An omni wheel and its drive gear share this axle in a walking platform. Measured from the axle's outer end, a 608 bearing (8 mm bore) sits at 0 to 7 mm, the wheel's 31 mm hub starts at 7, a second 608 sits at 40 to 47, and the gear's 25.8 mm hub starts at 47; both hubs have 8 mm bores with keyways for 2 x 2 x 20 mm keys, and the casing leaves room to 77 mm. The wheel presses up with as much as 441 N while the gear's teeth, centred at 66 mm, push up or down with 270 N, the drive gives at most 2.9 N m either way, the second bearing stays put while the gear slides on from the inner end and the wheel, then the first bearing, from the outer end, and 100 axles are needed a year for dry indoor use.

Wheel and gear come on from opposite ends, so the axle needs one fixed stop between them. A collar 10 mm in diameter and 1.6 mm wide does this. It bears on the second bearing's inner ring and leaves the wheel 0.4 mm of float. Beyond the gear, a groove at 73 mm takes an E-clip, which closes the stack.

The bearings are 40 mm apart, centre to centre, with the wheel 19 mm from the outer one. The wheel's bending moment is 441 x 19 x 21 / 40 = 4.4 N m, and the overhung gear can add 270 x 22.5 x 19 / 40 = 2.9 N m. At the wheel's keyseat that gives about 170 MPa, around half the yield of plain C45. But the axle turns under this load, so the stress reverses with every turn. Reckoned on the full 8 mm section it is 145 MPa, which the keyseat's notch raises about 2.5 times, to 360 MPa. Plain C45 endures only about 300 MPa, so at full load it would crack there in time. The axle must be made of 42CrMo4 instead, bought quenched and tempered to 1100 MPa: its notch factor is about 3.1, which makes 450 MPa, and it endures about 550 MPa.

The axle is turned from each end up to the collar, then two keyseats are milled, 20 mm long and 1.2 mm deep, centred at 22.5 and 60 mm. The full torque on one key presses its seat with about 45 MPa. Blackening keeps off rust, and 0.4 mm chamfers lead the bearings on.

The model, in CadQuery:

```python
"""Short axle, along z. Its outer end is at z = 2, so each z is 2 mm more than the brief's measure."""

import cadquery as cq

HUB_W = 31
END_FLOAT = 0.4  # of a wheel on its key
B608 = (8, 22, 7)
AXLE_D = B608[0]
KEY_W = 2
KEY_L = 20
KEYSEAT_DEPTH = 1.2
CLIP_GROOVE_D = 7
CLIP_GROOVE_W = 0.95
LUG_SKIN = 2
WHEEL_T = LUG_SKIN + B608[2] + HUB_W / 2
TOWER_T = 42
WALL_T = 75
GEAR_HUB_T = TOWER_T + B608[2]
GEAR_KEY_T = (GEAR_HUB_T + WALL_T) / 2
AXLE_COLLAR_D, AXLE_END, CHAMFER = 10, 3, 0.4

SHORT_AXLE_ENDS, SHORT_AXLE_COLLAR = (LUG_SKIN, WALL_T + AXLE_END), (WHEEL_T + HUB_W / 2 + END_FLOAT, TOWER_T)

(z0, z1), (c0, c1) = SHORT_AXLE_ENDS, SHORT_AXLE_COLLAR
profile = [
    (0, z0),
    (AXLE_D / 2 - CHAMFER, z0),
    (AXLE_D / 2, z0 + CHAMFER),
    # collar
    (AXLE_D / 2, c0),
    (AXLE_COLLAR_D / 2, c0),
    (AXLE_COLLAR_D / 2, c1),
    (AXLE_D / 2, c1),
    # clip groove
    (AXLE_D / 2, WALL_T),
    (CLIP_GROOVE_D / 2, WALL_T),
    (CLIP_GROOVE_D / 2, WALL_T + CLIP_GROOVE_W),
    (AXLE_D / 2, WALL_T + CLIP_GROOVE_W),
    (AXLE_D / 2, z1 - CHAMFER),
    (AXLE_D / 2 - CHAMFER, z1),
    (0, z1),
]
axle = cq.Workplane("XZ").polyline(profile).close().revolve(360, (0, 0, 0), (0, 1, 0))

keyseats = (
    cq.Workplane("YZ", origin=(AXLE_D / 2 - KEYSEAT_DEPTH, 0, 0))
    .pushPoints([(0, WHEEL_T), (0, GEAR_KEY_T)])
    .slot2D(KEY_L, KEY_W, 90)
    .extrude(AXLE_D)
)

result = axle.cut(keyseats)
```
